Each of the 24 positions of a vacuum manifold drips its sample into a tube that must take 8 ml without wetting the needle above it; 12,000 tubes are needed a year. Measured up from the lowest point of the dimple it stands in (8 mm radius, 3 mm deep), a plate with a 13.5 mm hole steadies the tube from 62 to 70 mm, the needle's tip hangs at 100.7 mm and must be at least 5 mm inside, and a steel fitting ends at 115.5 mm. The needle is flexible PTFE, 2 mm thick, and may come down 4.7 mm off the tube's axis; neighbouring tubes stand 20 mm apart, and the tube must stand solvents and sterilising by heat.

Borosilicate glass takes the heat and the solvents and shows the level. The tube is drawn stock, 13 mm across with a 1 mm wall, closed to a round bottom and flared in the flame, then annealed.

At 110 mm long it covers the needle's tip by 9.3 mm and stays 5.5 mm below the steel fitting. The 11 mm bore holds 9.3 ml up to the tip, against the 8 asked.

The last 2 mm flare to 14.4 mm outside and 12.4 inside. A needle 4.7 mm off axis reaches 5.7 mm from the centre at its far edge, and the mouth's radius is 6.2, so it still enters. The bore below has a radius of only 5.5, so the flare's cone steers the needle 0.2 mm inward, and the PTFE bends that far with ease. The flare is also wider than the 13.5 mm hole, so the tube cannot drop through the plate.

CAD program (FreeCAD, mm):

```python
"""Test tube."""

import FreeCAD as App
import Part
from FreeCAD import Vector

TUBE_D, TUBE_L, TUBE_WALL, TUBE_RIM_D, TUBE_FLARE = 13, 110, 1, 14.4, 2


def rod(d, z0, z1):
    """A cylinder on the z axis."""
    return Part.makeCylinder(d / 2, z1 - z0, Vector(0, 0, z0))


def taper(d0, z0, z1, slope):
    """A cone of diameter d0 at z0 that grows by slope a mm toward z1."""
    return Part.makeCone(d0 / 2, (d0 + slope * (z1 - z0)) / 2, z1 - z0, Vector(0, 0, z0))


def body(wall):
    """The solid shape of the tube, set in by wall."""
    d = TUBE_D - 2 * wall
    bottom = Part.makeSphere(d / 2, Vector(0, 0, TUBE_D / 2), Vector(0, 0, 1), -90, 0, 360)
    shaft = rod(d, TUBE_D / 2, TUBE_L - TUBE_FLARE)
    rim = taper(d, TUBE_L - TUBE_FLARE, TUBE_L, (TUBE_RIM_D - TUBE_D) / TUBE_FLARE)
    return bottom.fuse(shaft).fuse(rim).removeSplitter()


tube = body(0).cut(body(TUBE_WALL)).removeSplitter()

result = tube
Part.show(result)
```
